A breaker's screw terminal holds a cable in front of a copper tongue and a busbar pin behind it. This part carries the screw's thread and pulls the pin against the tongue.

Depths count forward from the tongue's rear face, sideways from the screw's axis.
- Tongue: 8 mm wide, 1.2 mm thick.
- Cable: up to 7.9 mm across, under a pressure plate 8.6 mm wide and 0.76 mm thick.
- Busbar pin: 5 x 1.5 mm, entering lengthwise. It needs 2.6 mm of opening and must not slip in behind the part.
- Screw: M7 x 0.75, tightened to 2.8 N m, roughly 2 kN of pull.
- Housing bay: 8.5 mm along the cable, 9.5 mm in front of the pressure plate, and 13.0 mm across. It ends 7.0 mm behind the tongue over its middle 8.2 mm, and 4.1 mm behind it on both sides, where ledges carry the part.
- Busbar mouth: open into the bay behind the tongue, at least 5.8 mm wide. Its sill begins 5.5 mm outward of the screw's axis, and its top lies 5.9 mm behind the tongue.
- The part slides in the bay but may not turn.
- Corrosion protection is needed.
- 2,000,000 a year.

A closed frame round tongue and cable keeps the screw's 2 kN inside the terminal and off the plastic. Folding it from strip wastes little metal, so I stamp it from DC01, 1.52 mm thick, then case harden and plate it. The folded strip is 8 mm wide, but the flat blank takes about 11 mm, for the lip and the swelling round the thread.

Inside it is 9.6 mm wide, for the pressure plate. The strip's ends lap over each other at the front, and the thread runs through both. That gives 3.1 mm of thread, where one layer would give two turns. Round the thread the strip swells to 9 mm, which leaves 1 mm beside it instead of 0.5.

The floor starts 2.6 mm behind the tongue. Its outer edge curls back in a rounded lip 4.8 mm wide, which leads the pin in and, while the clamp is open, keeps it from going behind. Slots beside the lip let it bend freely. Two shallow grooves in the floor grip the pin.

With the clamp shut, the lip ends only 3.9 mm behind the tongue. That leaves 2.0 mm between it and the mouth's sill, so the 1.5 mm pin can slip in behind and stay unclamped. A longer lip can't cure this: even if it touched the bay's end while open, it would leave 1.5 mm once shut, just the pin's thickness. So I ask the housing's designer to raise the sill 0.8 mm, to 5.1 mm behind the tongue, before this is made. That leaves 1.2 mm, except over 3 mm in the middle of the mouth, where the calibration key passes. Base and cover must each carry one of the raised sides, since a notch in the cover's sill, which reaches across the seam, would be an undercut in its mould. The clamp needs no change for it, since the lip reaches 5.0 mm outward and passes the sill with 0.5 mm to spare. Until the housing has the raised sill, the pin can still slip in behind.

The floor is bent hardest, so a torque trial must confirm it.

The model, in CadQuery:

```python
"""Box clamp. Folded from strip and case hardened; the thread runs through both lapped ends.

Y runs forward, with the tongue's rear face at 18.395. Z runs outward along the cable, from the screw's axis.
"""

import math

import cadquery as cq

PLAY = 0.1
STRIP_T = 1.21
PLATE_T = 0.76
TONGUE_Y = 19
OPENING = 7.9
LIP_X = 2.7
LIP_W = 4.8
LIP_L = 1.6
RELIEF = 1.6
SERRATION = (0.5, 4.8)
SERRATION_DEEP = 0.2
FLOOR_SERRATIONS = (-2.4, 0.5)
SCREW_D = 7
BOX_W, BOX_EAR, BOX_T, BOX_HALF, BOX_R, BOX_LAP, BOX_LIFT = 8, 9, 1.52, 5.56, 0.8, 1.56, 2.6
JAW_BACK = TONGUE_Y - STRIP_T / 2
JAW_FRONT = TONGUE_Y + STRIP_T / 2
SCREW_Y = JAW_FRONT + OPENING + PLATE_T
COMB_Y = JAW_BACK - BOX_LIFT
BOX_FLOOR = COMB_Y - BOX_T / 2
BOX_TOP = SCREW_Y + PLAY + BOX_T / 2

# A strip bent along its middle line, its width along Z.
bend = BOX_R + BOX_T / 2
middle = (
    cq.Workplane("XY")
    .moveTo(4.2, BOX_TOP)
    .lineTo(-BOX_HALF + bend, BOX_TOP)
    .tangentArcPoint((-bend, -bend))
    .lineTo(-BOX_HALF, BOX_FLOOR + bend)
    .tangentArcPoint((bend, -bend))
    .lineTo(BOX_HALF - bend, BOX_FLOOR)
    .tangentArcPoint((bend, bend))
    .lineTo(BOX_HALF, BOX_TOP + BOX_LAP - bend)
    .tangentArcPoint((-bend, bend))
    .lineTo(-5, BOX_TOP + BOX_LAP)
    .wire()
)
part = (
    cq.Workplane(cq.Plane(origin=(4.2, BOX_TOP, 0), xDir=(0, 0, 1), normal=(-1, 0, 0)))
    .rect(BOX_W, BOX_T)
    .sweep(middle)
)

# ears round the thread
top = cq.Workplane("XZ", origin=(0, BOX_TOP, 0))
ear = (
    top.circle(BOX_EAR / 2)
    .extrude(BOX_T / 2, both=True)
    .intersect(cq.Workplane("XY", origin=(0, BOX_TOP, 0)).box(BOX_W, 2 * BOX_T, BOX_EAR))
)
part = part.union(ear).union(ear.translate((0, BOX_LAP, 0)))
screw_hole = (
    cq.Workplane("XZ", origin=(0, BOX_TOP, 0))
    .circle(SCREW_D / 2)
    .extrude(2 * BOX_T, both=True)
)
part = part.cut(screw_hole)

lip_reliefs = (
    cq.Workplane("XZ", origin=(0, BOX_FLOOR, 0))
    .pushPoints([(x, (LIP_X + BOX_W) / 2) for x in ((LIP_W + RELIEF) / 2, -(LIP_W + RELIEF) / 2)])
    .slot2D(BOX_W - LIP_X + RELIEF, RELIEF, 90)
    .extrude(BOX_T / 2, both=True)
)
lip_gap = (
    cq.Workplane("XZ", origin=(0, BOX_FLOOR, 0))
    .center(0, (LIP_X + BOX_W) / 2)
    .rect(LIP_W, BOX_W - LIP_X)
    .extrude(BOX_T / 2, both=True)
)
part = part.cut(lip_reliefs).cut(lip_gap)

serrations = (
    cq.Workplane("XZ", origin=(0, COMB_Y, 0))
    .pushPoints([(0, z) for z in FLOOR_SERRATIONS])
    .rect(SERRATION[1], SERRATION[0])
    .extrude(SERRATION_DEEP)
)
part = part.cut(serrations)

# rounded lip, which keeps the busbar's pin from going behind the floor while the clamp is open
lip = (
    cq.Workplane("YZ", origin=(0, COMB_Y - BOX_T - BOX_R, LIP_X))
    .moveTo(BOX_R, 0)
    .threePointArc((BOX_R * math.sqrt(0.5), BOX_R * math.sqrt(0.5)), (0, BOX_R))
    .lineTo(-LIP_L, BOX_R)
    .lineTo(-LIP_L, BOX_R + BOX_T)
    .lineTo(0, BOX_R + BOX_T)
    .tangentArcPoint((BOX_R + BOX_T, 0), relative=False)
    .close()
    .extrude(LIP_W / 2, both=True)
)

result = part.union(lip)
```
